Between a toy robot's drive and its pelvis there is little room; this shell closes the left thigh there.

From the leg's seam (x backward, y up from the floor, depth toward the body):
- Pelvis: a flat wall at depth 9.7. Its arch over the thigh springs from that wall at 40.6 high and reaches 47.8 at depth 2.
- Shin: top edge 30.4 high in front, 19.2 in the middle, 29.4 behind. A tongue rises from it, 17 wide about x = 1.5, up to y = 31.8, and carries the hip joint.
- Two motor leads, 0.8 mm thick, cross on top of the tongue.
- Motor's cradle: reaches depth 2.7 over x = -26 to -4, y = 13 to 32.
- Outer shell: a 4.2 mm boss at (-8, 36.4) ends on the seam, bored for a 2 x 6 screw; a 2.4 mm dowel at (13, 34) reaches depth 2.5.
- Drive's ears, on the seam at both places, must be clamped.
- The screw should not show from outside. Volume: 200,000 a year.

The pelvis leaves 9.7 mm, so the shell ends in a nearly flat face at 9.5. Toward that face its outline draws in by up to 8 mm, which takes the top edge well below the arch's corner.

It is a 1.5 mm ABS moulding that opens straight off the seam. A notch follows the shin's tongue with 0.15 mm to spare and the same 2.5 degree slope, so the tongue also keys the thigh in place. Above it a second notch, 3 to 4 mm wide, lets the motor's leads through without a pinch.

A sleeve of 6.6 mm comes down to the seam at the screw and presses the drive's ear against the outer shell. The head sinks to a floor of 1.6 mm, which leaves 4.4 mm of thread. Beside it, a 4.6 mm post clamps the other ear and takes the dowel in a hole 7 mm deep, which narrows from 2.6 mm at the seam to 2.45 mm at its floor. The well opens toward the pelvis, out of sight. Three small studs on the front edge complete those of the outer shell.

The model, in CadQuery:

```python
"""Left thigh inner. It is drawn as the right one, with depth as +z, and mirrored at the end: the finished part's depth runs toward -z."""

import math
import cadquery as cq

WALL = 1.5
PLAY = 0.1  # a side, between mouldings that don't move
CLEAR_D = 2.3
WELL_D = 4.4
SLEEVE_D = 6.6
WELL_FLOOR = 1.6
HIP_Z = 23.5
TENON = (15, 16)
HIP_TONGUE = 17
LEAD_GAP = 1.6
HIP_TOP = HIP_Z + TENON[1] / 2
LEG_Y = -1.5
THIGH = [(0, 6), (17, 8), (27.5, 15), (28, 24), (23, 32.5), (15, 39.5), (4, 44.2), (-9, 45.6), (-20, 43.2), (-28.8, 37.6), (-34.4, 30.5), (-36.4, 22), (-32, 12), (-17, 6.5)]
KNEE_SEAM = [(-45, 30.4), (-27, 30.4, 16), (-8, 19.2, 12), (5, 19.2, 14), (24, 29.4, 5), (45, 29.4)]
KNEE_DRAFT = 2.5  # the halves of the mould shut on this seam
THIGH_RIBS = [(-30.4, 33.6), (-26.2, 37.8), (-20.6, 41.3)]
THIGH_SCREW = (-8, 36.4)
THIGH_DOWEL = (13, 34)
DOWEL_D = 2.4


def tan(degrees):
    return math.tan(math.radians(degrees))


def outline(corners, z=0, inset=0):
    """A closed wire through corners (x, y, radius), counter-clockwise, drawn in by inset."""
    spots = [cq.Vector(p[0], p[1], z) for p in corners]
    ends = []
    for k, spot in enumerate(spots):
        come, go = (spot - spots[k - 1]).normalized(), (spots[(k + 1) % len(spots)] - spot).normalized()
        turn = math.atan2(come.cross(go).z, come.dot(go))
        inward = cq.Vector(-come.y - go.y, come.x + go.x, 0).normalized()
        spot = spot + inward * (inset / math.cos(turn / 2))
        radius = corners[k][2] if len(corners[k]) > 2 else 0
        radius = radius and max(radius - inset * math.copysign(1, turn), 0.15)
        run = radius * abs(math.tan(turn / 2))
        ends.append((spot - come * run, spot + inward * math.copysign(radius / math.cos(turn / 2) - radius, turn), spot + go * run, radius))
    edges = []
    for (a, middle, b, radius), after in zip(ends, ends[1:] + ends[:1]):
        if radius:
            edges.append(cq.Edge.makeThreePointArc(a, middle, b))
        edges.append(cq.Edge.makeLine(b, after[0]))
    return cq.Wire.assembleEdges(edges)


def turned(*rings, at=(0, 0)):
    """A round solid about an upright axis, through rings (z, diameter)."""
    rim = [(0, rings[0][0]), *[(d / 2, z) for z, d in rings], (0, rings[-1][0])]
    return (
        cq.Workplane("XZ")
        .polyline(rim)
        .close()
        .revolve(360, (0, 0, 0), (0, 1, 0))
        .rotate((0, 0, 0), (0, 0, 1), 50)
        .translate((at[0], at[1], 0))
    )


def post(at, d, tip, root, draft=0.6):
    """A round post, or a core pin, of diameter d at its tip, which widens toward its root."""
    return turned((tip, d), (root, d + 2 * abs(root - tip) * tan(draft)), at=at)


def eased(rows):
    """Rows of numbers as the cage of a cubic curve: the curve's own rows, four to each step."""
    for _ in range(2):
        kept = [rows[0], *[[(a + 6 * b + c) / 8 for a, b, c in zip(*three)] for three in zip(rows, rows[1:], rows[2:])], rows[-1]]
        between = [[(a + b) / 2 for a, b in zip(*two)] for two in zip(rows, rows[1:])]
        rows = [row for pair in zip(kept, between) for row in pair] + [kept[-1]]
    return rows


def closed_curve(poles):
    """A closed wire: the even cubic curve that has these poles."""
    points = [(a + b * 4 + c) * (1 / 6) for a, b, c in zip(poles, poles[1:] + poles[:1], poles[2:] + poles[:2])]
    start = (poles[2] - poles[0]) * 0.5
    edge = cq.Edge.makeSpline(
        points + points[:1],
        tangents=[start, start],
        parameters=[float(k) for k in range(len(poles) + 1)],
        scale=False,
    )
    return cq.Wire.assembleEdges([edge])


def pillow(contours, wall=0):
    """Half a sculpted body on z = 0, lofted upward through a cage of closed contours (z, points), less a wall all round.
    The first contour is the rim; the body reaches a little below it."""
    (_, rim), (z1, second) = contours[:2]
    under = [(2 * p[0] - q[0], 2 * p[1] - q[1]) for p, q in zip(rim, second)]
    rows = eased([[z, *[v for p in points for v in p]] for z, points in [(-z1, under), *contours]])[2:]
    net = [[cq.Vector(x, y, row[0]) for x, y in zip(row[1::2], row[2::2])] for row in rows]
    wires, count = [], len(rim)
    for k, ring in enumerate(net):
        low, high = net[max(k - 1, 0)], net[min(k + 1, len(net) - 1)]
        normals = [(ring[(j + 1) % count] - ring[j - 1]).cross(high[j] - low[j]).normalized() for j in range(count)]
        drop = wall * sum(n.z for n in normals) / count
        poles = [p - cq.Vector(0, 0, drop) - cq.Vector(n.x, n.y, 0) * ((wall - drop * n.z) / max(1 - n.z ** 2, 0.15)) for p, n in zip(ring, normals)]
        wires.append(closed_curve(poles))
    return cq.Workplane(obj=cq.Solid.makeLoft(wires))


def drawn_in(points, by):
    """A cage's contour, drawn in all round."""
    out = []
    for k, (x, y) in enumerate(points):
        after, before = points[(k + 1) % len(points)], points[k - 1]
        way = cq.Vector(after[0] - before[0], after[1] - before[1], 0).normalized()
        out.append((x - way.y * by, y + way.x * by))
    return out


def sleeve(at, foot, top=40):
    """The tube in which a screw's head sinks to the floor at foot."""
    return post(at, SLEEVE_D, foot, top)


def well(at, foot, top=40):
    """What is cored out of a sleeve: the well and the screw's hole."""
    floor = foot + WELL_FLOOR
    return turned((foot - 0.1, CLEAR_D), (floor, CLEAR_D), (floor, WELL_D), (top, WELL_D + 2 * (top - floor) * tan(0.6)), at=at)


def thigh_skin(wall=0):
    rise = [(0, 0), (2, 0.06), (4.5, 0.5), (7.6, 2.2), (9.2, 5), (9.5, 8)]
    return pillow([(z, drawn_in(THIGH, by)) for z, by in rise], wall)


def tongue(half, top, more):
    """The inner shin rises in a tongue that carries the hip's tenon; the thigh is cut out round it."""
    root, tip = -2, 11
    wide, high = 2 * (half + more + 0.45), top - 12 + 2 * (more + 0.45)
    narrowing = 2 * (tip - root) * tan(KNEE_DRAFT)
    return (
        cq.Workplane("XY", origin=(-LEG_Y, (12 + top) / 2, root))
        .rect(wide, high)
        .workplane(offset=tip - root)
        .rect(wide - narrowing, high - narrowing)
        .loft(ruled=True)
    )


def under_knee():
    corners = [(-45, -9), (45, -9), *KNEE_SEAM[::-1]]
    root, tip, inset = -2, 17, -0.18
    wires = [outline(corners, root, inset), outline(corners, tip, inset + (tip - root) * tan(KNEE_DRAFT))]
    return cq.Workplane(obj=cq.Solid.makeLoft(wires, True))


def make_right_thigh_inner():
    above = cq.Workplane("XY").box(400, 400, 200, centered=(True, True, False))
    thigh = thigh_skin().intersect(above)
    for at in THIGH_RIBS:
        thigh = thigh.union(turned((0, 2.6), (2.2, 2.5), (3.1, 1.2), at=at))

    # The two posts between which the gear case's ears are clamped stay in the hollow
    hollow = thigh_skin(WALL).cut(sleeve(THIGH_SCREW, 0, top=20)).cut(post(THIGH_DOWEL, 4.6, 0, 20))

    return (
        thigh.cut(hollow)
        .cut(under_knee())
        .cut(well(THIGH_SCREW, 0, top=20))
        .cut(post(THIGH_DOWEL, DOWEL_D + 0.05, 7, -1))
        .cut(tongue(HIP_TONGUE / 2, HIP_TOP + 0.3, 0.15))
        .cut(tongue(1.5, HIP_TOP + LEAD_GAP, PLAY))  # for the motor's leads
    )


result = make_right_thigh_inner().mirror("XY")
```
